At each end of four linear axes a rubber buffer stops the carriage if the drive fails to. It needs something to stand on. The buffer is 15 mm across and has an M4 stud 10 mm long, level, 16.5 mm above the mounting face. A full hit presses it with 660 N along the stud.

The face below has two M4 threads, 12 mm apart across the travel and centred on the buffer. On six posts they lie 5 mm behind the buffer's back; on the other two, 13 mm behind it. One part should serve all eight.

Room: 21 mm along the travel, 21 across, and 25 above the face, screw heads included.

Eight to a machine makes 2400 a year, so keep the work on each one short.

A plain block does it: 6061 flat bar sawn to 18 by 20 by 22.5 mm, then drilled and tapped in a jig. Low button heads on top come to 24.7 mm, inside the 25.

The two upright 4.5 mm holes lie 4 mm off the middle, so they are 5 mm from one face and 13 from the other. The M4 thread for the buffer runs right through. Turned end for end, the same block therefore fits both hole positions. The upright holes pass the thread with 1.75 mm of metal between.

The hit tries to tip the post over its far edge. In the worse position that edge is only 5 mm from the screws: 660 × 16.5 / 5 = 2180 N, or 1090 N on each M4, which is below its preload. In the other position it is 420 N each.

The part in OpenSCAD (millimetres):

```openscad
// Bumper post.

$fn = 96;

M4 = 4;
M4_CLEARANCE = 4.5;  // ISO 273 medium
BUMPER_W = 16.5;
BUMPER_POST = [18, 20, 22.5];
BUMPER_POST_SCREWS = [[-4, -6], [-4, 6]];
eps = 0.01;

length = BUMPER_POST[0];
width = BUMPER_POST[1];
height = BUMPER_POST[2];

module post() {
    difference() {
        translate([-length / 2, -width / 2, 0])
            cube([length, width, height]);

        for (p = BUMPER_POST_SCREWS)
            translate([p[0], p[1], -eps])
                cylinder(d = M4_CLEARANCE, h = height + 2 * eps);

        translate([0, 0, BUMPER_W])
            rotate([0, 90, 0])
                cylinder(d = M4, h = length + 2 * eps, center = true);
    }
}

post();
```
